A suspension damper on a delivery robot swings at each end on a 10 mm pin, which this lug holds from one side, and its spring presses with up to 157 N. Take the midpoint between the lug's two M5 screws, on its seat, as datum: the screws stand 26 mm apart along Y, the pin lies along X at 12.7 mm above the seat, and the damper's eye, 8.2 mm wide, lies on the +X side, centred at x 17.2 on the suspension arm and at x 23.2 under the deck. The pin measures 40.6 mm from head to clip and ends 3.5 mm further on; a turning tyre stands at x 27.5 beside the arm's lug and a post at x −13.8 beside the deck's, and 8,000 lugs a year are needed.

A short block of bright steel bar, 31.75 × 25.4 mm, already has the width that the pin needs: 31.75 + 8.2 = 39.95 mm, which leaves 0.65 mm of play under the clip. Half of the bar's height puts the pin at 12.7 mm. I saw it 40 mm long, then drill and ream it in one jig, and zinc plate it.

The two 5.5 mm screw holes lie 3 mm off centre. On the arm they lie towards the damper, so the pin's end reaches x 25.2, 2.3 mm short of the tyre. With central holes it would reach x 28.2 and rub. Under the deck the lug is turned round, so that its short side, 12.9 mm, clears the post.

The spring's moment about the screws is at most 157 × 23.2 mm = 3.6 N m. Both ends of the pin's bore have a 0.5 mm lead-in.

The part in OpenSCAD (millimetres):

```openscad
/*
Damper lug. Its screws lie off centre, so that the damper stands clear of the tyre.

Origin: the middle of the block, on the pin's axis. As the lug stands on the arm, the datum between the screws, on the seat, is at (3, 0, -12.7).
*/

$fn = 96;

BAR_W = 31.75;
BAR_H = 25.4;
CLEAR_5 = 5.5;
ARM_X = 120;
PIN_D = 10;
LUG_X = ARM_X - 3;
LUG_L = 40;
LUG_PITCH = 26;
SIDES = [-1, 1];
LEAD = 0.5;
eps = 0.01;


// A reamed hole across a bar, with a lead-in at each end.
module cross_bore(y, d) {
    r = d / 2;
    end = BAR_W / 2 + eps;
    foot = BAR_W / 2 - LEAD;
    mouth = r + LEAD + eps;

    translate([0, y, 0])
        rotate([0, 90, 0])
            rotate_extrude()
                polygon([
                    [0, -end],
                    [mouth, -end],
                    [r, -foot],
                    [r, foot],
                    [mouth, end],
                    [0, end]
                ]);
}


difference() {
    cube([BAR_W, LUG_L, BAR_H], center = true);
    cross_bore(0, PIN_D);
    for (j = SIDES)
        translate([ARM_X - LUG_X, j * LUG_PITCH / 2, 0])
            cylinder(d = CLEAR_5, h = BAR_H + 2 * eps, center = true);
}
```
